A floor robot's front rests on one swivelling roller; this part is the fork that holds it. Datum: swivel axis at floor level; y rearward, z up (mm).

- Swivels freely with a knurled 4 mm steel stem. The stem comes from below, and the seat of its 6 mm head is at z 17.5.
- Bears upward on a 9 mm washer with a 4.3 mm hole, underside at z 22.2.
- Turns in a round well, 38 in diameter, roof at z 23.
- Roller: radius 9, 12 long at its hub, on a 2 × 17 pin at y 9, z 9.
- Load: up to 21 N, the robot's whole weight.
- Driving forward, it must ride up an 8 mm door strip, which the roller can hardly climb.
- Hair and grit are usual.
- Yearly need: 50,000.

An 8 mm edge meets a roller of 9 mm radius almost at axle height, so the fork itself has to climb. The undersides of its cheeks slope at 33°, from 11 mm above the floor at the nose down to 3 mm beside the roller, which still lets most grit pass, and lift the front until the roller takes over. The slope ends in a toe ahead of the pin, of 2.5 mm radius about y 3.5, z 5.5. Without the toe the cheeks slope at only 23°, and the roller takes over too early: from 6.8 mm above the floor downward it stands out past the slope, so an 8 mm edge lifts the front by only 1.2 mm and then meets the roller at 76°, where the push must be 3.9 times the load on the roller. With the toe the roller takes over at 3.6 mm, with a push of 1.35 times its load.

Nylon is tough enough for these knocks and slides on the edge; the part is moulded. A 35.5 mm dish with a skirt fills most of the well and keeps hair from the swivel. Only a raised 6 mm face touches the washer, which keeps friction on a small radius.

The stem's knurl is pressed into a 3.94 mm bore, 4.7 mm long, up to its head. The cheeks are about 2.7 mm thick at the pin and 12.6 mm apart, so the roller has 0.3 mm on each side. The pin's bore goes through one cheek and ends blind in the other, which sets the pin's depth. One side core forms both.

The model, in build123d:

```python
"""Caster body."""

import math
from build123d import *

WALL = 2
THIN = 1.6  # wall of small mouldings
DRAFT = 0.7
PIN_D = 2  # steel pins of gears, handle and caster
PRESS = 0.06
PIN_PRESS = 0.01  # the pins hold by a knurl at one end, 0.2 larger than they are drawn
LEAD_IN, LAND, FLARE = 0.3, 2.8, 0.5  # of moulded holes
SIDES = (1, -1)  # left, right
CENTRE = [(0, 0)]


def tan(degrees):
    return math.tan(math.radians(degrees))


def polar(r, degrees, about=(0, 0)):
    return about[0] + r * math.cos(math.radians(degrees)), about[1] + r * math.sin(math.radians(degrees))


CASTER_TRAIL = 9
CASTER_D = 35.5
ROLLER_R, ROLLER_W, ROLLER_PIN = 9, 12, 17
CASTER_PLATE_Z, CASTER_TOP, CASTER_THRUST_D = 19.5, 22.2, 6
STEM_D = 4
STEM_Z = 17.5  # the stem is knurled and pressed into the fork, up to its head


def box(x0, x1, y0, y1, r=0):
    with BuildSketch() as outline:
        with Locations(((x0 + x1) / 2, (y0 + y1) / 2)):
            RectangleRounded(abs(x1 - x0), abs(y1 - y0), r) if r else Rectangle(abs(x1 - x0), abs(y1 - y0))
    return outline.sketch


def discs(d, *points):
    with BuildSketch() as outline:
        with Locations(*points or [(0, 0)]):
            Circle(d / 2)
    return outline.sketch


def poly(*points, r=0):
    with BuildSketch() as outline:
        with BuildLine():
            Polyline(*points, close=True)
        make_face()
        if r:
            fillet(outline.vertices(), r)
    return outline.sketch


def belt(*circles):
    """The outline of a band round circles (centre, radius), given anticlockwise."""
    spans = list(zip(circles, circles[1:] + circles[:1]))
    ways = [math.degrees(math.atan2(q[1] - p[1], q[0] - p[0]) - math.acos((r - s) / math.dist(p, q))) for (p, r), (q, s) in spans]
    with BuildSketch() as outline:
        with BuildLine():
            for k, ((p, r), (q, s)) in enumerate(spans):
                middle = ways[k - 1] + (ways[k] - ways[k - 1]) % 360 / 2
                ThreePointArc(polar(r, ways[k - 1], p), polar(r, middle, p), polar(r, ways[k], p))
                Line(polar(r, ways[k], p), polar(s, ways[k], q))
        make_face()
    return outline.sketch


def level(edges, z):
    """Those of the edges that lie flat at this height."""
    return edges.filter_by(lambda edge: all(abs((edge @ t).Z - z) < 0.001 for t in (0, 0.5, 1))).sort_by(Axis.Y).sort_by(Axis.X)


def tapered(outline, z0, z1, draft=DRAFT, r=0):
    """The outline laid at z0 and extruded to z1; it shrinks on the way by the draft, and r rounds its far end."""
    way, solids = Vector(0, 0, z1 - z0), []
    for face in outline.faces():
        solid = Solid.extrude(face.moved(Pos(0, 0, z0)), way)
        walls = [f for f in solid.faces() if f.bounding_box().size.Z > way.length / 2]
        solid = solid.draft(walls, Plane((0, 0, z0), z_dir=way), draft) if draft else solid
        solids.append(solid.fillet(r, level(solid.edges(), z1)) if r else solid)
    return Part(solids)


def pad(outline, z0, z1, draft=DRAFT, r=0):
    add(tapered(outline, z0, z1, draft, r))


def pocket(outline, z0, z1, draft=DRAFT, r=0):
    add(tapered(outline, z0, z1, draft, r), mode=Mode.SUBTRACT)


def across(outline, x0, x1, draft=0):
    """An outline drawn in y and z, extruded along x."""
    return Plane.YZ * tapered(outline, x0, x1, draft)


def turned(*points, arc=360, r=0):
    """A section drawn in radius and height, revolved about z; part of a turn starts on +x."""
    return Solid.revolve((Plane.XZ * poly(*points, r=r)).face(), arc, Axis.Z)


def bores(d, points, mouth, floor):
    """Holes along z with a lead-in at the mouth. A deep one is drafted down to a straight land at its floor."""
    way = math.copysign(1, floor - mouth)
    run = max(abs(floor - mouth) - LEAD_IN - LAND, 0)
    r = d / 2 + run * tan(DRAFT)
    taper = [(r, mouth + way * LEAD_IN), (d / 2, floor - way * LAND)] if run > 1 else [(d / 2, mouth + way * (LEAD_IN + run))]
    with Locations(*points):
        add(turned((0, mouth), (r + LEAD_IN, mouth), *taper, (d / 2, floor), (0, floor)), mode=Mode.SUBTRACT)


def cross_bore(d, at, mouth, floor):
    """A hole along x through the point (y, z), with a lead-in at its mouth."""
    way = math.copysign(1, floor - mouth)
    start = mouth - way * FLARE
    return Plane.YZ * (Pos(*at) * turned((0, start), (d / 2 + LEAD_IN + FLARE, start), (d / 2, mouth + way * LEAD_IN), (d / 2, floor), (0, floor)))


CHEEK_X = ROLLER_W / 2 + 0.3
CHEEK_OUT = CHEEK_X + 2.8
CASTER_SKIRT_Z = 15.5


def roller_bore():
    return cross_bore(PIN_D - PIN_PRESS, (CASTER_TRAIL, ROLLER_R), CHEEK_OUT - 0.1, CHEEK_OUT - ROLLER_PIN)


top = CASTER_PLATE_Z + WALL
with BuildPart() as body:
    pad(discs(CASTER_D), top, CASTER_SKIRT_Z)
    pocket(discs(CASTER_D - 2 * THIN - 0.2), CASTER_SKIRT_Z, CASTER_PLATE_Z)
    pad(discs(CASTER_THRUST_D), top, CASTER_TOP, 0)
    pad(discs(STEM_D + 2 * WALL), CASTER_PLATE_Z, STEM_Z)
    cheek = across(belt(((CASTER_TRAIL, ROLLER_R), 5.5), ((CASTER_TRAIL + 2, top), 4), ((-9.5, top), 2.5), ((-9, 13.5), 2.5), ((3.5, 5.5), 2.5)), -CASTER_D, CASTER_D)  # its nose rides up a 10 mm sill; thanks to the toe, the last circle, the roller takes over only at 3.6
    for side in SIDES:
        add(cheek & tapered(box(side * (CHEEK_X - 0.12), side * CHEEK_OUT, -15, 15), CASTER_PLATE_Z, 0))
    add(roller_bore(), mode=Mode.SUBTRACT)
    pocket(discs(STEM_D - PRESS), STEM_Z, CASTER_TOP, 0)
    bores(STEM_D - PRESS, CENTRE, STEM_Z, STEM_Z + 1)

result = body.part
```
